Each foot of our robot floor track is a 20 mm plate, 160 mm long, that sticks out 109 mm from the side of a box beam. A levelling screw comes up through it 61 mm from the beam and pushes with up to 7 kN when the robot stops hard. Design the stiffener between the beam's side and the top of the plate. Two go on each foot, centred 65 mm either side of the screw.

The screw's locknut is 46 mm across flats and is turned with a spanner from above. A side panel is screwed to the beam 118 mm above the plate, and is cut away round the stiffeners up to 78 mm. Everything is welded and painted. 1,200 a year.

The screw's 7 kN at 61 mm makes about 430 N m at the beam. The foot plate alone would take that at 40 MPa, so strength isn't the question. The foot should not flex and let the track rock, and height gives stiffness most cheaply.

I make it 72 mm high, which leaves 6 mm for the weld under the panel's cut-out, and 15 mm thick in S235. The pair alone then sees 430,000 / 25,900 = 17 MPa at the beam.

It runs 90 mm out, past the screw, and stops 19 mm short of the plate's edge. The long side slopes, because the moment fades toward the screw. The toe keeps 5 mm and the top 16 mm, so neither corner is a knife edge that the weld would burn away.

At 15 mm thick, the inner faces stand 57.5 mm from the screw's axis, which leaves the spanner room. It is a flat laser-cut blank with no holes.

The part in build123d (millimetres):

```python
"""Gusset, drawn lying flat: X runs out from the beam's side, Y up from the top of the foot plate, and Z = 0 is the middle of its thickness."""

from build123d import *

GUSSET_W = 90
GUSSET_H = 72
GUSSET_T = 15
GUSSET_TOP = 16
GUSSET_TOE = 5


def outline(points, plane=Plane.XY, radius=0):
    area = sum(a[0] * b[1] - a[1] * b[0] for a, b in zip(points, points[1:] + points[:1]))
    with BuildSketch(plane) as sketch:
        Polygon(*(points if area > 0 else points[::-1]), align=None)
        if radius:
            fillet(sketch.vertices(), radius)
    return sketch.sketch


with BuildPart() as gusset:
    extrude(outline([(0, 0), (GUSSET_W, 0), (GUSSET_W, GUSSET_TOE), (GUSSET_TOP, GUSSET_H), (0, GUSSET_H)]), GUSSET_T / 2, both=True)

result = gusset.part
```
